- Gives a thread to the bolts that hold a robot's leg under a roof rail.
- The rail is steel tube, 80 mm high and 40 mm wide, wall 2 mm, inside corner radius 2 mm. Its end is open until the frame is welded.
- Datum: the rail's open end. M10 bolts come up through the lower wall at 11 and 165 mm, on its centre line, and reach 13 mm past the wall.
- At half the rail ends a 10 mm dowel also locates the leg, at 58 mm.
- Pull on a bolt: up to 3.7 kN, either bolt of the pair.
- The rail is bent hard from the leg inward, and hardly at all at its open end.
- No access from above once the roof is closed. 160 a year.

A 2 mm wall holds little more than one turn of an M10 thread, and nobody can reach a nut inside the tube. A tapped bar on the rail's floor solves both, and the bolts pull it down against the wall.

Flat S355 bar, 30 × 10 mm, is sawn to 174 mm. The width clears the tube's 36 mm inside and its corner radii. The 10 mm thickness gives nearly seven turns, ample for 3.7 kN. The length runs 10 mm past each bolt's centre and stops 1 mm inside the mouth.

There it can be welded to the tube without a heat-affected spot where the rail is bent. Until then bolts in its threads hold it in place. Every piece gets the reamed 10 mm dowel hole, 30 mm from its middle, so one piece suits all the rail ends.

The part in OpenSCAD (millimetres):

```openscad
// Rail boss. The origin is the middle of its underside, 88 mm in from the rail's open end; y runs toward that end, z up.

$fn = 96;

eps = 0.01;
TRACK = 1500;
ROOF_BOLT_Y = 77;
ROOF_DOWEL = [10, 20];  // one leg of each side takes its dowel in a hole, the other in a slot
ROOF_DOWEL_Y = 30;
RAIL_W = 40;
SIDE_RAIL_Y = 858;
CROSS_RAIL_L = 2 * SIDE_RAIL_Y - RAIL_W;
BOSS_SIZE = [30, CROSS_RAIL_L - TRACK - 2, 10];  // a tapped bar in each end of a cross rail, welded at the mouth, where the rail isn't bent
BOSS_THREADS = [[0, ROOF_BOLT_Y], [0, -ROOF_BOLT_Y]];


// Round holes, through from z = 0 up to depth.
module pierce(points, diameter, depth = 10) {
    for (p = points)
        translate([p[0], p[1], -eps])
            cylinder(d = diameter, h = depth + 2 * eps);
}


module rail_boss() {
    thickness = BOSS_SIZE[2];
    difference() {
        translate([-BOSS_SIZE[0] / 2, -BOSS_SIZE[1] / 2, 0])
            cube(BOSS_SIZE);
        pierce(BOSS_THREADS, 10, thickness);
        pierce([[0, ROOF_DOWEL_Y]], ROOF_DOWEL[0], thickness);
    }
}


rail_boss();
```
